Design the front half of the housing round a sample changer's sliding arm.

Datum, in mm: x (toward the tail) and z from the belt pulley's axis; y forward from the arm's mid-plane.

- Rear half: meets ours at y = 0, with the outline (−180.5, −30.5), (29, −30.5), (25.5, 20.5), (−23.5, 20.5), (−27, 10), (−141.5, 10), (−147.5, 46.5), (−180.5, 46.5).
- Chassis: seats at y = 5.5, where 2.9 screws arrive from behind at (21.5, −10.5), (−131.5, 0.5), (−153.5, 29).
- Pulley: radius 6.5, end at y = 17.9; shifts ±1.5 in x.
- Idler: at (−157, 0), front at y = 13.7, loose on its pin of 3, which ends at y = 14.3.
- Belt clamp: rides on the pedestal and sweeps x = −152.2 to −13.3, z = −20 to −3.1, up to y = 14.3.
- Rod supports and pedestal: through the underside, x = −158.6 to 25.6, up to y = 13.8.
- Gripper's neck: through the nose, up to y = 8.8, z = −7.5 to 41.5.
- Hub cover: below z = −24, stay within y = 17.7.

Hands press with 30 N. Ethanol wipes. 3,000 yearly.

A shell with this outline, inner bosses and a visible face suits injection moulding. PC-ABS is tough enough for hands on the arm; its resistance to ethanol is still to be tested.

The wall is 2 mm thick and the face lies at y = 17 mm, 0.7 mm inside the hub cover's channel. The pulley's end would stick out by 0.9 mm, so a round bump, 21 mm wide and 3.2 mm high, covers it; its end is 1.5 mm thick. The room inside leaves 0.8 mm in front of the pulley and still clears it when the motor is shifted by 1.5 mm to tension the belt.

Three bosses reach back to the chassis and take the screws in 2.4 mm pilots, so no screw shows in front. The edge stops 0.15 mm short of the mid-plane, so the bosses seat first. A small ring stands 0.3 mm in front of the idler and keeps it on its pin.

The slots for pedestal and neck run out to the open edge. Everything therefore pulls straight out of the mould, without slides.

The part in CadQuery (millimetres):

```python
"""Front cover. The brief's datum lies at (100.5, 0, 128.5) here, and forward is -y."""

import cadquery as cq

SHUT_OFF = 3
COVER = 2
ARM_Y, ARM_LOW, ARM_NOSE, SEAM = 17, 98, -80, 0.15
ARM_SIDE = [(ARM_NOSE, ARM_LOW), (129.5, ARM_LOW), (126, 149), (77, 149), (73.5, 138.5), (-41, 138.5), (-47, 175), (ARM_NOSE, 175)]
COVER_SCREWS = [(122, 118), (-31, 129), (-53, 157.5)]
REACH_MOTOR = (100.5, 128.5)
WEB_FRONT = -5.5
IDLER = (REACH_MOTOR[0] - 157, REACH_MOTOR[1])
CARRIAGE_TOP = 170
PILOT_29 = 2.4


def outline(points, r, inset=0):
    wires = cq.Workplane("XY").polyline(points).close()
    if inset:
        wires = wires.offset2D(-inset, "intersection")
    return cq.Sketch().face(wires.val()).vertices().fillet(r)


def rect(u0, u1, v0, v1):
    return cq.Workplane("XZ").moveTo((u0 + u1) / 2, (v0 + v1) / 2).rect(u1 - u0, v1 - v0)


def discs(spots, d, start, end, draft=0):
    """Discs from start to end on the Y axis; the sides lean in by draft."""
    return (
        cq.Workplane("XZ", origin=(0, start, 0))
        .pushPoints(spots)
        .circle(d / 2)
        .extrude(start - end, taper=draft)
    )


def cover_form(t):
    """Front half of the arm, or the room within walls t thick."""
    return (
        cq.Workplane("XZ", origin=(0, -SEAM, 0))
        .placeSketch(outline(ARM_SIDE, 3 - t / 2, t))
        .extrude(ARM_Y - t - SEAM, taper=1)
        .faces("<Y")
        .edges()
        .fillet(2.4 - t * 0.9)
    )


def cover_notches():
    """Slots for the pedestal and for the gripper's neck."""
    pedestal = rect(-59.5, 126.8, ARM_LOW - 2, ARM_LOW + 3.5).extrude(14, taper=SHUT_OFF)
    neck = rect(ARM_NOSE - 2, ARM_NOSE + 3, ARM_LOW + 3, CARRIAGE_TOP + 1).extrude(9.5, taper=SHUT_OFF)
    return pedestal.union(neck)


inside = COVER - ARM_Y
cover = (
    cover_form(0)
    .union(discs([REACH_MOTOR], 21, -ARM_Y, -ARM_Y - 3.2, 12))
    .faces("<Y")
    .edges()
    .fillet(0.8)
    .cut(cover_form(COVER))
    .cut(cover_notches())
)

# pulley room, bosses and the idler's thrust ring
thrust_ring = (
    cq.Workplane("XZ", origin=(0, inside, 0))
    .pushPoints([IDLER])
    .circle(6 / 2)
    .circle(3.2 / 2)
    .extrude(-1)
)
cover = (
    cover.cut(discs([REACH_MOTOR], 17.8, inside, inside - 3.7, 12))
    .union(discs(COVER_SCREWS, 5.8, WEB_FRONT, inside - 0.5, -0.6))
    .cut(discs(COVER_SCREWS, PILOT_29, WEB_FRONT, inside, 0.5))
    .union(thrust_ring)
)

result = cover
```
